A spraying drone of 39.5 kg stands on two parallel skids, so 400 are needed a year. Measured from the skid's middle, two leg fittings sit at 67 mm either way. Each is 24 mm wide, bored 18.2 mm for the skid and crossed by one M4 bolt. The load above reaches 190 mm forward and 230 mm aft of the middle. A foam pad 115 mm long is slipped over each end, and the ends are closed by push-in plugs. A hard landing presses each pad with up to 875 N, and the skid must spring back straight. It lands on soil, stubble and wet tracks, with crop chemicals about.

To keep the machine from tipping, the skid has to reach past its load. At 490 mm it extends 245 mm each way, beyond the 230 mm aft.

The fittings ask for an 18 mm round, and a tube with a 1.5 mm wall keeps it light. A pad's centre is then 187.5 mm from the middle, which is 108.5 mm outside the edge of the fitting. The landing bends the tube there with 875 N × 0.1085 m = 95 N m. Divided by a section modulus of 296 mm³, that is 320 MPa.

6061 yields at about 275 MPa and would stay bent. 7075-T6 yields at about 500 MPa and springs back, so I use it.

The tube is sawn to length and drilled in a jig. Two 4.5 mm cross holes, 134 mm apart, take the bolts. The drilled tube is anodised black, as bare 7075 pits in the wet and in crop chemicals.

The part in build123d (millimetres):

```python
"""Skid. It lies along z with one end at z = 0, so its middle is at z = 245."""

from math import radians, tan
from build123d import *

TUBE_WALL = 1.5
CLEAR = {3: 3.4, 4: 4.5, 5: 5.5, 6: 6.6}
DRILL_POINT = 118
LEG_D = 18
LEG_Y = 67
SKID_L = 490
X = Vector(1, 0, 0)


def hole(at, along, d, depth, **more):
    """A drilled hole; depth is that of its full diameter."""
    return {"at": Vector(at), "along": Vector(along), "d": d, "depth": depth, **more}


def drill(holes):
    """Cuts holes in the piece that is being built."""
    cutters = []
    for h in holes:
        radius, depth = h.get("ream", h["d"]) / 2, h["depth"]
        if "tap" in h:
            wall = [(h["tap"] / 2, -1), (h["tap"] / 2, h["tap_depth"]), *([(radius, h["tap_depth"]), (radius, depth)] if depth > h["tap_depth"] else [])]
        else:
            wall = [(radius, -1), (radius, depth)]
        if "countersink" in h:
            wall[:1] = [(h["countersink"] / 2 + 1, -1), (wall[0][0], h["countersink"] / 2 - wall[0][0])]
        point = 0 if h.get("flat") or h.get("through") else radius / tan(radians(DRILL_POINT / 2))
        section = Face(Wire.make_polygon([(r, 0, z) for r, z in ((0, -1), *wall, (0, depth + point))]))
        cutters.append(Plane(h["at"], z_dir=h["along"]) * Solid.revolve(section, 360, Axis.Z))
    if cutters:
        add(cutters, mode=Mode.SUBTRACT)


SKID_HOLES = [hole((-LEG_D / 2, 0, SKID_L / 2 + y), X, CLEAR[4], LEG_D, through=True) for y in (-LEG_Y, LEG_Y)]
d = LEG_D
wall = TUBE_WALL
length = SKID_L
holes = SKID_HOLES

with BuildPart() as piece:
    with BuildSketch():
        Circle(d / 2)
        Circle(d / 2 - wall, mode=Mode.SUBTRACT)
    extrude(amount=length)
    drill(holes)

result = piece.part
```
